Needed: the piece that joins a motorcycle centre stand's legs to its pivot and also lands on the down stop.

Measure from the pivot axis, along and square to the legs:
- Pivot sleeve: 22 mm outside diameter, 56 mm long.
- Leg tube: 22 mm diameter, its crown's axis 24 mm down and 10 mm behind.
- Down stop: a tip 50 mm wide that meets the front of this piece 38 to 39 mm down, where a flat face must lie 11 mm ahead of the axis.
- Bracket ears, 59 mm apart, on either side.

The pivot loads the piece with 5.0 kN square to the legs when parked, and 12.8 kN when loaded feet slip. Make it for 2,000 stands a year, used outdoors.

The leg tube's front is 1 mm ahead of the axis and the stop face 11 mm ahead, so a 10 mm flat bar fills the space with no machining. At 55 mm wide it covers the stop's tip and clears the ears by 2 mm a side.

Taken about the tube's axis, the slip load gives 12.8 kN × 24 mm / 917 mm³ = 335 MPa. That calls for S355 and leaves little margin; parked, it is 131 MPa.

The lower end is square and 43 mm down, about 4 mm past the stop's contact. The upper end is sawn at 25°. The sleeve then rests on the slanted face within the bar's thickness, with room for a weld on both sides. A square end would touch it only at the rear edge. The bar is tumbled, welded and powder coated.

The model, in FreeCAD:

```python
"""Web. Flat bar along x, from its lower end; the leg tube's front touches it at z = 0."""

from math import cos, radians, tan

import FreeCAD as App
import Part
from FreeCAD import Vector

SLEEVE_D = 22
TUBE = 22
SETBACK = 10  # of the legs behind the pivot
WEB_THICK, WEB_BELOW = 10, 43
WEB_WIDTH, WEB_MITRE = 55, 25  # the sleeve lies on its mitred top
WEB_AHEAD = TUBE / 2 - SETBACK + WEB_THICK / 2
WEB_LENGTH = WEB_BELOW - SLEEVE_D / 2 / cos(radians(WEB_MITRE)) + WEB_AHEAD * tan(radians(WEB_MITRE))

slant = WEB_THICK / 2 * tan(radians(WEB_MITRE))
profile = [(0, 0), (WEB_LENGTH - slant, 0), (WEB_LENGTH + slant, WEB_THICK), (0, WEB_THICK), (0, 0)]
outline = Part.makePolygon([Vector(x, -WEB_WIDTH / 2, z) for x, z in profile])
web = Part.Face(outline).extrude(Vector(0, WEB_WIDTH, 0))

result = web
Part.show(result)
```
